- An umbrella's square mast turns on a fixed round post inside it. This part is the upper bearing between the two.
- Post: steel pipe, 60.3 mm outside, galvanized. A groove 5 mm wide and 2.5 mm deep runs round it, centred 7 mm below its top end.
- Mast: 70 mm square inside. It is lowered over the part after the part is on the post.
- Side load: 2 kN, from any direction relative to the post. The mast's wall is only 3 mm thick and bends most in its middle.
- Two M6 screw ends stand into the mast 34 mm below the post's top, 22 mm off the middle of their walls. The part must stop them from rising, so that wind can't lift the mast off.
- Rain runs down inside the mast and must get past.
- Slow turning by hand, outdoors, without upkeep. 1,200 a year.

A round bush would touch each flat wall on one line, in the middle, where the wall is weakest. So the cap is square outside, 68.8 mm, and bears over a flat about 53 mm wide. It turns with the mast and slides on the round post.

PA6 runs dry on the galvanized pipe. It swells by about 0.8 mm outdoors, so I leave 1.2 mm of play in the mast. The bore has 0.5 mm at the top and opens with its draft.

The corners are cut off by 8 mm, which lets rain past. Two opposite cut corners take countersunk M4 screws, whose tips run in the post's groove. The cap's skirt ends 30 mm below the post's top, just above the mast's screws; any lift passes through it to the groove.

It is moulded, with pockets cored from below to leave walls of 1.9 to 2.5 mm, thinnest at the mouth because of the draft, ribs into the corners and bosses round the screws. The gate is on the roof, where nothing slides. Side cores form the screw pilots.

The model, in CadQuery:

```python
"""Spigot cap. The mast's upper bearing: square outside, so that it bears across the mast's wall and turns with it on the spigot.
It is also the collar that holds the mast down."""

from math import cos, radians, tan
import cadquery as cq

DRAFT = 1
SPIGOT_D = 60.3
SPIGOT_CAP_H = 30
CAP_ROOF = 3.5
CAP_SCREW, CAP_SINK, CAP_BOSS = -7, 9.6, 8  # two countersunk screws in the cap's corners keep it on the spigot
MAST = 76
MAST_T = 3
CAP_W, CAP_CORNER, CAP_T = MAST - 2 * MAST_T - 1.2, 8, 2.5  # the nylon cap swells by 0.8 outdoors; rain passes its corners


def cosd(a):
    return cos(radians(a))


def tand(a):
    return tan(radians(a))


def drills(holes):
    return [cq.Solid.makeCylinder(d / 2, depth + 1, cq.Vector(at) - cq.Vector(way), cq.Vector(way)) for at, way, d, depth in holes]


def countersinks(holes, sink):
    return [
        cq.Solid.makeCone(sink / 2 + 1, d / 2, (sink - d) / 2 + 1, cq.Vector(at) - cq.Vector(way), cq.Vector(way))
        for at, way, d, _ in holes
    ]


CAP_FLAT = (CAP_W - CAP_CORNER) * cosd(45)  # from the axis to a cut corner
CAP_HOLES = [((0, way * (CAP_FLAT - 0.25), CAP_SCREW), (0, -way, 0), 4, 15) for way in (1, -1)]


def cap_plan():
    """A square with its cut corners on X and Y."""
    a, b = CAP_FLAT, CAP_CORNER * cosd(45)
    return [(a, -b), (a, b), (b, a), (-b, a), (-a, b), (-a, -b), (-b, -a), (b, -a)]


def corner_pockets(bore):
    """The two pockets beside the rib on +X, wider towards the mouth."""
    flat = CAP_FLAT - CAP_T
    tip = (CAP_W - 2 * CAP_T) * cosd(45)  # where the square's sides would meet on X
    rib = CAP_T / 2
    plan = (
        cq.Sketch()
        .polygon([(0, rib), (flat, rib), (flat, tip - flat), (tip / 2, tip / 2), (0, rib)])
        .circle(bore + CAP_T, mode="s")
        .vertices()
        .fillet(1.2)
        .reset()
    )
    top = plan.faces().val().outerWire()
    bottom = top.offset2D((SPIGOT_CAP_H - CAP_T) * tand(0.6), "intersection")[0]
    pocket = cq.Workplane(
        obj=cq.Solid.makeLoft(
            [top.moved(cq.Location((0, 0, -CAP_T))), bottom.moved(cq.Location((0, 0, -SPIGOT_CAP_H)))],
            True,
        )
    )
    return pocket.union(pocket.mirror("XZ"))


def cap_body():
    bore = SPIGOT_D / 2 + 0.25
    mouth = bore + SPIGOT_CAP_H * tand(0.6)
    body = (
        cq.Workplane("XY", origin=(0, 0, -SPIGOT_CAP_H))
        .polyline(cap_plan())
        .close()
        .extrude(SPIGOT_CAP_H, taper=0.6)
        .faces(">Z")
        .edges()
        .chamfer(1)
        .union(cq.Solid.makeCone(CAP_W / 2 - 1.5, bore + 1.5, CAP_ROOF))
    )
    pockets = corner_pockets(bore)
    for angle in (0, 90, 180, 270):
        body = body.cut(pockets.rotate((0, 0, 0), (0, 0, 1), angle))
    boss = (
        cq.Workplane("XY", origin=(0, 0, -CAP_T))
        .rect(CAP_BOSS, 2 * CAP_FLAT - CAP_T)
        .extrude(CAP_T + CAP_SCREW - CAP_BOSS / 2, taper=DRAFT)
    )
    return body.union(boss).cut(cq.Solid.makeCone(mouth, bore, SPIGOT_CAP_H, cq.Vector(0, 0, -SPIGOT_CAP_H)))


result = cap_body()
for tool in drills(CAP_HOLES) + countersinks(CAP_HOLES, CAP_SINK):  # M4
    result = result.cut(tool)
```
